The fixed body of a hollow robot joint, 1,000 a year. Stations in mm from the link face, positive rearward.

Fixed link, 0: opening 110; on PCD 132 every 30°, 4 mm dowels at 60, 150, 240, 330°, M5 elsewhere; M4 clamping screws every 90° from 45°, heads below 0. Gear, −9: bore 118, outside 142, O-ring 120 × 1. Bearing carrier, −9 to −4: spigot 91, disc 112, six M3 on PCD 103 from 0°. Stator: 90, 1.5 to 25.5; winding 87, to 33; 3 mm pin at radius 39.5, 185.5°; leads at radius 38, 60.5 to 85.5°. Bearing: 52 × 7 at 27, spring 1.5 behind. Shield, 37: three M2 on PCD 61 from 40.5°. Encoder board, 45.5: 79.6 across, M2.5 at radius 36; 40.5, 130.5, 220.5, 319.5°. Cover: spigot 96, 50.5 to 52; four M3 on PCD 89 from 40.5°. Motor torque 3.3 N m.

Nearly every interface is a bore or face on one axis, so I turn the housing from 6061-T6 bar and mill the rest. Aluminium also carries the motor's heat outward.

The barrel is 100 mm across. That leaves at least 4.4 mm of wall round the stator and 5 mm of air in the link's opening. Six grooves, 0.6 deep, add about a seventh to the barrel's surface.

The 9 mm flange is clamped between link and gear, so the barrel's only torque is the motor's 3.3 N m. Notches 5 mm deep sink the M4 heads and leave 4 mm under them.

A 3 mm wall behind the winding carries the rear bearing in a hub 57 mm across, which stands inside the ring of end turns. The wall has a slot for the leads and a hole for the pin.

Behind it, four ribs hold the encoder board's and cover's threads. One rib is wider, because its board screw stands 9° off the pattern. The 5.5 mm corner radii admit a 10 mm cutter to the 15 mm depth.

CAD program (CadQuery, mm):

```python
"""Housing."""

import cadquery as cq
from math import asin, cos, degrees, radians, sin

EDGE, LEAD = 0.3, 0.5  # broken edge, lead-in chamfer
PAIRED = 0.01
PITCH = {2: 0.4, 2.5: 0.45, 3: 0.5, 4: 0.7, 5: 0.8, 24: 1}
CLEAR = {2: 2.4, 2.5: 2.7, 3: 3.4, 4: 4.5, 5: 5.5}
FLANGE_D, FLANGE_T = 142, 9
BARREL_D = 100
SEAM_Z = 52
GROOVES, GROOVE_Z, GROOVE_PITCH, GROOVE_W, GROOVE_DEPTH = 6, 6, 5, 1.5, 0.6
MOUNT_PCD = 132  # mates with the fixed link: 8 x M5 and 4 dowels on PCD 132
DOWEL_D = 4
DOWEL_ANGLES = [60 + 90 * k for k in range(4)]
MOUNT_ANGLES = [a for a in range(0, 360, 30) if a not in DOWEL_ANGLES]
DIAGONALS = [45 + 90 * k for k in range(4)]
NOTCH_W, NOTCH_DEPTH = 8, 5
CLOCK = -4.5  # cover and boards against the flange's pattern
BRIM_BORE = 118
STATOR_D = 90
SLOTS = 18
SHEET_T, SHEETS, STACK_Z = 0.5, 48, 1.5
STACK_L = SHEET_T * SHEETS
STACK_END = STACK_Z + STACK_L
HALF_SLOT = 180 / SLOTS
LEAD_ANGLE = 70
LEAD_STEP = 5
LEAD_ANGLES = [LEAD_ANGLE + k * LEAD_STEP for k in (1, 0, -1)]  # U, V, W
SENSOR_ANGLE = LEAD_ANGLE + 2 * HALF_SLOT
STATOR_PIN = (3, 8)
STATOR_PIN_R = 39.5
STATOR_PIN_ANGLE = LEAD_ANGLE + 120
BEARING_D = 52
BEARING_W = 7
REAR_BEARING_Z = 27
SPRING_H = 1.5
THIN_DEPTH = 0.75
THIN_SLOT = 1.5
BRIM_ORING = 120
PILOT_H, PILOT_BORE = 2, 113
MOUTH_D, MOUTH_Z, WINDING_ROOM_D = 91, -3, 88
WALL_Z, FLOOR_Z, HUB_D, LIP_BORE = 34, 37, 57, 46
CHAMBER_D, BOARD_SEAT_D, BAY_D, RIB_W, BAY_FILLET = 66, 80, 93, 9, 5.5
PASSAGE_R = 38.5
PASSAGE_W = 9
PASSAGE_ANGLES = (LEAD_ANGLES[-1], SENSOR_ANGLE)
CARRIER_PCD = 103
CARRIER_SCREWS = 6
CARRIER_TAP = 6.4
POST_TAP = 5.5
COVER_TAP = 7
SHIELD_PCD = 61
SHIELD_ANGLES = (45, 165, 285)
TRACK_Z, TRACK_T, HEAD_T, HEAD_GAP = 42.1, 2, 0.9, 0.5
ENCODER_Z = TRACK_Z + TRACK_T + HEAD_GAP + HEAD_T
POST_R = 36
POST_SHIFT = 9  # one post stands off its diagonal, so that the boards go in one way only
POST_ANGLES = [*DIAGONALS[:-1], DIAGONALS[-1] + POST_SHIFT]
COVER_PCD = 89
SPIGOT_D = 96
SPIGOT_Z = 50.5


def polar(r, angle):
    return r * cos(radians(angle)), r * sin(radians(angle))


def circle_of(pcd, angles, turn=0):
    return [polar(pcd / 2, a + turn) for a in angles]


def evenly(count):
    return [k * 360 / count for k in range(count)]


def level(z):
    """A work plane across the axis."""
    return cq.Workplane("XY", origin=(0, 0, z))


def chamfered(corners):
    """(diameter, z) points of a turned outline; a third number chamfers that corner."""
    points = []
    for k, (d, z, *size) in enumerate(corners):
        if not size:
            points.append((d, z))
            continue
        for other in (corners[k - 1], corners[(k + 1) % len(corners)]):
            way = cq.Vector((other[0] - d) / 2, other[1] - z, 0).normalized() * size[0]
            points.append((d + 2 * way.x, z + way.y))
    return points


def turned(corners):
    outline = [(d / 2, z) for d, z in chamfered(corners)]
    return cq.Workplane("XZ").polyline(outline).close().revolve(360, (0, 0, 0), (0, 1, 0))


def ring(bore, outside, z0, z1):
    return turned([(bore, z0), (outside, z0), (outside, z1), (bore, z1)])


def drill(body, points, z, d, depth):
    """Holes from station z, toward the front if depth is positive."""
    return body.cut(level(z).pushPoints(points).circle(d / 2).extrude(-depth))


def tap_drill_depth(m, depth):
    return depth + 2 * PITCH[m] * (1 if depth > 0 else -1)


def tap(body, points, z, m, depth):
    body = drill(body, points, z, m, depth)
    return drill(body, points, z, m - PITCH[m], tap_drill_depth(m, depth))


def break_mouths(body, points, z, d):
    """Chamfers on holes that open toward the rear at station z."""
    cone = cq.Solid.makeCone(d / 2, d / 2 + EDGE, EDGE)
    return body.cut(level(z - EDGE).pushPoints(points).eachpoint(lambda loc: cone.moved(loc)))


MOUNT_HOLES = circle_of(MOUNT_PCD, MOUNT_ANGLES)
DOWEL_HOLES = circle_of(MOUNT_PCD, DOWEL_ANGLES)
FLANGE_SCREWS = circle_of(MOUNT_PCD, DIAGONALS)
CARRIER_HOLES = circle_of(CARRIER_PCD, evenly(CARRIER_SCREWS))
STATOR_PIN_SEAT = circle_of(2 * STATOR_PIN_R, [STATOR_PIN_ANGLE], CLOCK)
HOUSING = [
    (SPIGOT_D, SEAM_Z, EDGE), (BARREL_D, SEAM_Z, EDGE), (BARREL_D, 0), (FLANGE_D, 0, LEAD), (FLANGE_D, -FLANGE_T, LEAD),
    (BRIM_BORE - PAIRED, -FLANGE_T), (BRIM_BORE - PAIRED, -FLANGE_T - PILOT_H, LEAD), (PILOT_BORE, -FLANGE_T - PILOT_H, EDGE),
    (PILOT_BORE, -FLANGE_T), (MOUTH_D, -FLANGE_T, LEAD), (MOUTH_D, MOUTH_Z), (STATOR_D, MOUTH_Z + 2), (STATOR_D, STACK_END),
    (WINDING_ROOM_D, STACK_END), (WINDING_ROOM_D, REAR_BEARING_Z), (BEARING_D, REAR_BEARING_Z, LEAD),
    (BEARING_D, REAR_BEARING_Z + BEARING_W + SPRING_H), (LIP_BORE, REAR_BEARING_Z + BEARING_W + SPRING_H), (LIP_BORE, FLOOR_Z),
    (CHAMBER_D, FLOOR_Z), (CHAMBER_D, ENCODER_Z), (BOARD_SEAT_D, ENCODER_Z), (BOARD_SEAT_D, SPIGOT_Z, LEAD), (SPIGOT_D, SPIGOT_Z)]
GROOVE_STATIONS = [GROOVE_Z + k * GROOVE_PITCH for k in range(GROOVES)]
BAYS = [(POST_SHIFT / 2, 90 - POST_SHIFT), (90, 90), (180, 90), (270, 90)]  # middle and span; the shifted post has a wider rib


def bay_pocket(span):
    """The room between two ribs that lie so many degrees apart, about +x."""
    inner, outer = LIP_BORE / 2, BAY_D / 2
    inner_angle = span / 2 - degrees(asin(RIB_W / 2 / inner))
    outer_angle = span / 2 - degrees(asin(RIB_W / 2 / outer))
    return (
        level(FLOOR_Z)
        .moveTo(*polar(inner, -inner_angle))
        .lineTo(*polar(outer, -outer_angle))
        .threePointArc((outer, 0), polar(outer, outer_angle))
        .lineTo(*polar(inner, inner_angle))
        .threePointArc((inner, 0), polar(inner, -inner_angle))
        .close()
        .extrude(SEAM_Z - FLOOR_Z)
        .edges("|Z")
        .fillet(BAY_FILLET)
    )


def lead_passage():
    """The slot that the motor's leads and their plug pass through."""
    start, end = PASSAGE_ANGLES
    middle = (start + end) / 2
    inner, outer = PASSAGE_R - PASSAGE_W / 2, PASSAGE_R + PASSAGE_W / 2
    (x0, y0), (x1, y1) = polar(PASSAGE_R, start), polar(PASSAGE_R, end)
    dx0, dy0 = polar(PASSAGE_W / 2, start - 90)
    dx1, dy1 = polar(PASSAGE_W / 2, end + 90)
    return (
        level(WALL_Z)
        .moveTo(*polar(inner, start))
        .threePointArc((x0 + dx0, y0 + dy0), polar(outer, start))
        .threePointArc(polar(outer, middle), polar(outer, end))
        .threePointArc((x1 + dx1, y1 + dy1), polar(inner, end))
        .threePointArc(polar(inner, middle), polar(inner, start))
        .close()
        .extrude(FLOOR_Z - WALL_Z)
    )


housing = turned(HOUSING)
for z in GROOVE_STATIONS:  # cooling grooves over the stator
    housing = housing.cut(ring(BARREL_D - 2 * GROOVE_DEPTH, BARREL_D, z - GROOVE_W / 2, z + GROOVE_W / 2))
housing = housing.cut(ring(HUB_D, WINDING_ROOM_D, REAR_BEARING_Z, WALL_Z))  # room for the end turns
housing = housing.cut(ring(BRIM_ORING, BRIM_ORING + 2 * THIN_SLOT, -FLANGE_T, -FLANGE_T + THIN_DEPTH))
for angle, span in BAYS:  # board bay
    housing = housing.cut(bay_pocket(span).rotate((0, 0, 0), (0, 0, 1), angle + CLOCK))
housing = housing.cut(lead_passage().rotate((0, 0, 0), (0, 0, 1), CLOCK))
notches = (  # notches for the heads of the flange screws
    level(0)
    .polarArray(MOUNT_PCD / 2 + NOTCH_W / 2, DIAGONALS[0], 360, len(DIAGONALS))
    .slot2D(2 * NOTCH_W, NOTCH_W)
    .extrude(-NOTCH_DEPTH)
)
housing = housing.cut(notches)
housing = drill(housing, MOUNT_HOLES, 0, CLEAR[5], FLANGE_T)
housing = drill(housing, DOWEL_HOLES, 0, DOWEL_D, FLANGE_T)
housing = break_mouths(housing, MOUNT_HOLES, 0, CLEAR[5])
housing = break_mouths(housing, DOWEL_HOLES, 0, DOWEL_D)
housing = drill(housing, FLANGE_SCREWS, 0, CLEAR[4], FLANGE_T)
housing = tap(housing, CARRIER_HOLES, -FLANGE_T, 3, -CARRIER_TAP)
housing = tap(housing, circle_of(COVER_PCD, DIAGONALS, CLOCK), SPIGOT_Z, 3, COVER_TAP)
housing = tap(housing, circle_of(2 * POST_R, POST_ANGLES, CLOCK), ENCODER_Z, 2.5, POST_TAP)
housing = drill(housing, circle_of(SHIELD_PCD, SHIELD_ANGLES, CLOCK), FLOOR_Z, 2, FLOOR_Z - WALL_Z)
housing = drill(housing, STATOR_PIN_SEAT, FLOOR_Z, STATOR_PIN[0], FLOOR_Z - WALL_Z)

result = housing
```
